- Closes the battery tray of a small drone for good, and gives a finger something to pull.
- Tray: ABS, 48.7 x 27.4 mm, walls 1 mm. Datum: its rim, z = 0; x = 0 at its tail end, forward.
- The tray's thumb latch sticks out 4.6 mm at the tail, its top at z = -2.1. Finger and thumb pinch it against the lid.
- The tail end of the tray is open round the latch; nothing may reach the cell from there.
- Cell: begins at x = 3.4, top at z = -0.75, and needs that gap to swell. Its liner sheet begins at x = 2.3, top at z = -8.25.
- The bay's roof passes at z = 1.15. At the same height the drone's tail juts out 5.1 mm beyond the tray's tail end, 6.9 mm to each side of the middle. The pack must not go in tail first.
- Owners mustn't be able to open it. 30,000 a year.

Because it must stay shut, I weld it with ultrasound, which needs the same plastic as the tray: ABS. A ridge 0.3 mm high along each side melts first, and a tongue inside each long wall keeps the lid in place meanwhile.

The plate is 1 mm thick, which leaves 0.15 mm under the bay's roof, and it leaves the gap over the middle of the cell free. The upper front edge is bevelled so that the pack finds its way in.

At the tail a lip reaches out 5 mm above the thumb latch. Ribs on it, on both sides of the drone's tail, give the finger grip. The taller ones stand 0.9 mm high, more than the roof allows, so the pack can't enter tail first.

A wall, 1.1 mm thick, hangs 8.25 mm down just behind the cell. It shuts the cell off from the open tail and holds down the end of the liner. All of it comes out of a plain two-part mould.

CAD program (CadQuery, mm):

```python
"""Battery lid, drawn where it sits in the drone: the tray's rim is at z = 29 and its tail end at x = -28.2."""

import cadquery as cq

DRAFT = 0.7
RIB = 1.1
TAIL = -28.2
PACK_X = (TAIL, 20.5)
PACK_Y = 13.7
PACK_Z = (18.2, 30)
PACK_WALL = 1.0
REBATE_H = 1.3
PACK_LEAD_IN = 0.5
GRIP_LIP, GRIP_Y, GRIP_R = 5, 12.4, 1.8
BEAD_Y, BEAD_W, BEAD_H, BEAD_PITCH = (7.4, 11), 0.9, (0.9, 0.4), 2
LINER_T = 0.25
APRON_X = -25.9
TONGUE_W, TONGUE_H, DIRECTOR_H = 1.1, 0.6, 0.3
FAR = 80
LID_Z = PACK_Z[1] - PACK_WALL
REBATE_Z = PACK_Z[0] + REBATE_H
LINER_Z = REBATE_Z + PACK_WALL
CELL_X = APRON_X + RIB


def block(x0, x1, y0, y1, wide, narrow, radius=0):
    """The rectangle at height wide, drafted in toward height narrow."""
    sketch = cq.Sketch().rect(x1 - x0, y1 - y0)
    if radius:
        sketch = sketch.vertices().fillet(radius).reset()
    center = ((x0 + x1) / 2, (y0 + y1) / 2, wide)
    return cq.Workplane("XY", origin=center).placeSketch(sketch).extrude(narrow - wide, taper=DRAFT)


def along(profile, x0, x1):
    """An end view (y, z), extruded from x0 to x1."""
    return cq.Workplane("YZ", origin=(x0, 0, 0)).polyline(profile).close().extrude(x1 - x0)


# The bevel that takes the pack's nose under the bay's roof
lead_in = (
    cq.Workplane("XZ")
    .polyline([
        (PACK_X[1] - 2 * PACK_LEAD_IN, PACK_Z[1]),
        (PACK_X[1], PACK_Z[1]),
        (PACK_X[1], PACK_Z[1] - PACK_LEAD_IN),
    ])
    .close()
    .extrude(FAR, both=True)
)

lid = (
    block(*PACK_X, -PACK_Y, PACK_Y, LID_Z, PACK_Z[1], 1.2)
    .union(block(TAIL - GRIP_LIP, TAIL + 3, -GRIP_Y, GRIP_Y, LID_Z, PACK_Z[1], GRIP_R))
    .cut(lead_in)
)

# A finger on the ribbed lip and a thumb under the latch: the pinch frees the latch and pulls the pack. The ribs also keep it from going in tail first
for k, height in enumerate(BEAD_H):
    x = TAIL - GRIP_LIP + 0.1 + k * BEAD_PITCH
    bead = block(x, x + BEAD_W, *BEAD_Y, PACK_Z[1], PACK_Z[1] + height)
    lid = lid.union(bead).union(bead.mirror("XZ"))

# The apron closes the cell's room behind the latch and holds the liner down
apron_y = PACK_Y - PACK_WALL - 0.15
lid = lid.union(block(APRON_X, CELL_X, -apron_y, apron_y, LID_Z, LINER_Z + LINER_T))

# Tongues that locate it in the case, and an energy director on each side for the ultrasonic weld
inner, middle = PACK_Y - PACK_WALL - 0.05, PACK_Y - PACK_WALL / 2
ends = (PACK_X[0] + PACK_WALL + 0.8, PACK_X[1] - PACK_WALL - 0.8)
tongue = along(
    [
        (inner, LID_Z),
        (inner - 0.05, LID_Z - TONGUE_H),
        (inner - TONGUE_W + TONGUE_H, LID_Z - TONGUE_H),
        (inner - TONGUE_W, LID_Z),
    ],
    *ends,
)
director = along(
    [
        (middle - DIRECTOR_H * 0.7, LID_Z),
        (middle + DIRECTOR_H * 0.7, LID_Z),
        (middle, LID_Z - DIRECTOR_H),
    ],
    *ends,
)
for rail in (tongue, director):
    lid = lid.union(rail).union(rail.mirror("XZ"))

result = lid
```
